Inside a drone's battery, eight cell ends must be joined electrically: four cells in parallel at (6.4, 11.1), (25.6, 0), (25.6, 22.2) and (6.4, 33.3) mm from the pack's axis, and the next four in series at (-12.8, 0), (-12.8, 22.2), (-32.0, 11.1) and (-32.0, -11.1). The first four show their plus ends, the next four their minus ends. A plus cap stands only 0.3 mm above the rim of its can, which is minus; the cells are bought sleeved, with an insulating ring over that rim. Up to 87 A crosses from one group to the other. The part must stay clear of the third group, centred by the same pattern turned to 240° and covered by its own conductor reaching 7 mm round the centres, and of insulating pads 6.8 mm across on tie rods 41 mm out at 60°, 180° and 300°, and it needs a soldering point for a small sensing fuse at (-10.0, 40.4). Four go into each aircraft, 600 a year.

A single plate does both jobs, parallel and series, with no joint between. I cut it by laser from 0.4 mm copper strip, thin enough to weld to cell ends. Its outline runs 7 mm outside the cell centres. Between the cells it also passes over the rims of the plus ends, and would short a cell whose insulating ring is missing, so each ring is checked before the plate is laid on.

Where the current crosses between the groups, the plate is 33 mm wide: 33 x 0.4 = 13 mm², so the 87 A peak gives 6.6 A/mm². The third group's conductor stays about 5 mm away.

Round cut-outs of 4 mm radius leave 0.6 mm to the tie rods' pads. A tongue 4 mm wide reaches out to the sensing fuse, so it is soldered away from the cells. The part is flat, and any change of outline costs no tool.

CAD program (build123d, mm):

```python
"""Bridge bus."""

import math
from build123d import *

CLEAR = {2: 2.4, 2.2: 2.6, 2.5: 2.9, 3: 3.4, 4: 4.3, 5: 5.5}
CELL_PITCH = 22.2
TRAY_LUG_R = 3.4
TIE_R = 41
BUS_T, BUS_R, BUS_TAB, BUS_TAB_W, BUS_TAB_END = 0.4, 7, (40, 7), 20, 44
SENSE_TAB = (40, -11.5)
SENSE_TAB_W = 4
CUT = Mode.SUBTRACT


def polar(r, angle):
    return r * math.cos(math.radians(angle)), r * math.sin(math.radians(angle))


def turned(points, angle):
    return [polar(math.hypot(x, y), math.degrees(math.atan2(y, x)) + angle) for x, y in points]


def outline(*corners):
    """A face through corners (x, y); a third number rounds that corner, or chamfers it if negative."""
    with BuildSketch() as sketch:
        Polygon(*[c[:2] for c in corners], align=None)
        for x, y, size in (c for c in corners if len(c) > 2):
            corner = sketch.vertices().sort_by_distance((x, y, 0))[0]
            fillet(corner, size) if size > 0 else chamfer(corner, -size)
    return sketch.sketch


CELL_GROUP = tuple((CELL_PITCH * x / math.sqrt(12), CELL_PITCH * y / 2) for x, y in ((1, 1), (4, 0), (4, 2), (1, 3)))  # four cells in parallel


def bus_sketch(double):
    second = turned(CELL_GROUP, 120)
    with BuildSketch() as plate:
        add(outline(*([CELL_GROUP[0], CELL_GROUP[1], CELL_GROUP[2], CELL_GROUP[3], second[1], second[2], second[3], second[0]] if double else CELL_GROUP)))
        offset(amount=BUS_R)
        with PolarLocations(TIE_R, 3, 60):  # clear of the tie rods and their pads
            Circle(TRAY_LUG_R + 0.6, mode=CUT)
        if double:
            SlotCenterPoint(*turned([(CELL_GROUP[1][0] + BUS_R, SENSE_TAB[1]), SENSE_TAB], 120), SENSE_TAB_W)
        else:
            near, far = BUS_TAB[1] - BUS_TAB_W / 2, BUS_TAB[1] + BUS_TAB_W / 2
            add(outline((CELL_GROUP[1][0], near), (BUS_TAB_END, near, 2), (BUS_TAB_END, BUS_TAB[1] + 2), (BUS_TAB_END - 2.5, far, 2), (CELL_GROUP[1][0], far)))
            with Locations(BUS_TAB):
                Circle(CLEAR[4] / 2, mode=CUT)
    return plate.sketch


with BuildPart() as bus:
    extrude(bus_sketch(True), amount=BUS_T)

result = bus.part
```
